- Sets how hard a quartz window is clamped in a flash lamp's housing, and keeps it centred. Datum: the window's centre, mm.
- Window: 226 x 202 x 3, with 3 mm corners.
- A sponge gasket lies on each face of the glass, 1.5 thick when free. Each should be squeezed to 1.
- In front is a flat metal panel with eight M3 studs, at (±80,±108), (0,±108) and (±119,0). Behind, a flat clamp frame is pulled down by nuts on the same studs.
- Neighbours leave a room of 252 x 232.
- Warm, dry air and strong ultraviolet; the glass must be free to expand.
- Annual need: 150.

The stack gives the thickness: 1 + 3 + 1 = 5 mm. With a solid frame of that height between panel and clamp, the nuts can be pulled tight and the glass still sees only the sponge's pressure, whoever tightens them.

Aluminium stands the ultraviolet, which would make most plastics brittle. The frame is flat with plain holes, so it is laser-cut from 5 mm 5052 sheet and needs nothing more.

The opening is 226.6 x 202.6 mm. That centres the glass with 0.3 mm on each side, and quartz expands far less than that. The outside is 250 x 230 mm, which leaves bars of 11.7 and 13.7 mm. The stud holes are 4 mm on 3 mm studs, so eight pressed-in studs find their holes without reaming, and at least 3.7 mm of metal stays on either side of each.

The model, in OpenSCAD:

```openscad
// Window spacer.

$fn = 96;

GLASS = [226, 202];
FRAME = [250, 230];
FRAME_T = 5;
FRAME_STUDS = [for (p = [[-80, 108], [0, 108], [80, 108], [119, 0]], side = [-1, 1]) side * p];
STUD_HOLE = 4;
outside = FRAME;
inside = [GLASS[0] + 0.6, GLASS[1] + 0.6];

module rounded_rectangle(size, r) {
    offset(r = r)
        square([size[0] - 2 * r, size[1] - 2 * r], center = true);
}

linear_extrude(height = FRAME_T)
    difference() {
        rounded_rectangle(outside, 3);
        rounded_rectangle(inside, 2);
        for (p = FRAME_STUDS)
            translate(p)
                circle(d = STUD_HOLE);
    }
```
